Please design the bar that ties a spray drone's front legs. x runs along it from its middle.

At each end it butts on a fitting, at x = ±247.7, and a 36 mm spigot made to your bore goes inside. An M5 bolt crosses each spigot at x = ±227.7. A lamp bracket lies against the rear with two M4 bolts at x = ±26, which point straight aft. The M5 bolts are turned 9.8° from them about the bar's axis. Each M4 bolt has a 7 mm spacer round it, put in from the front, that bears on the inside of the rear wall.

Two tank bumpers clamp round 25 mm, each 54 mm long and centred at x = ±124. With the nose 15° downhill, a full tank leans on them with 130 N each. Landing adds 160 N along the bar. It lives in mud and spray. 20,000 a year.

Clamps and fittings fix the outside at 25 mm and the length at 495.4 mm. A sawn 6061-T6 tube is the plain answer, drilled in a jig and powder coated.

The tank bends it most. Taken as simply supported, it sees 130 N × 124 mm = 16 N m between the bumpers. With a 1.5 mm wall that is 26 MPa. The M4 holes lie in the front and rear walls, right where this bending peaks, so I count three times as much at their edges, 79 MPa. That is well below the alloy's yield of about 275. The landing force adds 1.4 MPa, or about 4 MPa at those edges.

Tightening an M4 bolt across a thin tube would flatten it. The front holes are therefore 7.1 mm, to let the spacers through, and the rear ones 4.5 mm, so the clamp acts on the rear wall alone. The end holes are 5.5 mm and go straight through. Powder lies 0.06 to 0.1 mm thick and would close the front holes to 6.98 mm or less, too tight for the spacers. They are therefore plugged for coating, and so are the tube's ends, where the spigots fit.

The model, in FreeCAD:

```python
"""Front crossbar."""

import math
import FreeCAD as App
import Part
from FreeCAD import Vector

SKID_X = 362.5
LEG_SPLAY = 13.3
FRONT_RAKE = 80.5
BAR_D = 25
BAR_WALL = 1.5
FRONT_BAR_V = 386
BAR_GAP = 26
BRACKET_SCREW = 26
X, Y, Z = Vector(1, 0, 0), Vector(0, 1, 0), Vector(0, 0, 1)
BOTH = (1, -1)

CLEAR = {3: 3.4, 4: 4.5, 5: 5.5, 6: 6.6, 8: 9}


def drill(at, along, d, depth):
    """A drill of diameter d that starts 1 mm above the surface."""
    return Part.makeCylinder(d / 2, depth + 1, at - along, along)


def drilled_tube(d, wall, start, length, holes):
    outside = Part.makeCylinder(d / 2, length, Vector(start, 0, 0), X)
    bore = Part.makeCylinder(d / 2 - wall, length, Vector(start, 0, 0), X)
    # the seam is turned to the side, clear of the holes
    tube = outside.cut(bore).rotated(Vector(0, 0, 0), X, 90)
    return tube.cut(holes)


splay, rake = math.radians(LEG_SPLAY), math.radians(FRONT_RAKE)
BAR_END_X = SKID_X - FRONT_BAR_V * math.sin(splay)  # where the crossbar's axis meets the right leg
LEG_UP = Vector(-math.sin(splay) * math.sin(rake), math.cos(rake), math.cos(splay) * math.sin(rake))
BAR_SCREW = BAR_GAP + 20  # from the leg's axis


def crossbar_holes():
    aft = LEG_UP.cross(X).normalize()  # the bar's z, along the M5 bolts at its ends
    across = Vector(0, Y.dot(aft.cross(X)), Y.dot(aft))
    middle = [drill(X * (s * BRACKET_SCREW) - across * (BAR_D / 2), across, d, depth)
              for s in BOTH for d, depth in ((CLEAR[4], BAR_D + 1), (7.1, 6))]  # a spacer carries each bolt to the far wall
    ends = [drill(Vector(s * (BAR_END_X - BAR_SCREW), 0, BAR_D / 2), -Z, CLEAR[5], BAR_D + 1) for s in BOTH]
    return [*ends, *middle]


half = BAR_END_X - BAR_GAP

result = drilled_tube(BAR_D, BAR_WALL, -half, 2 * half, crossbar_holes())
Part.show(result)
```
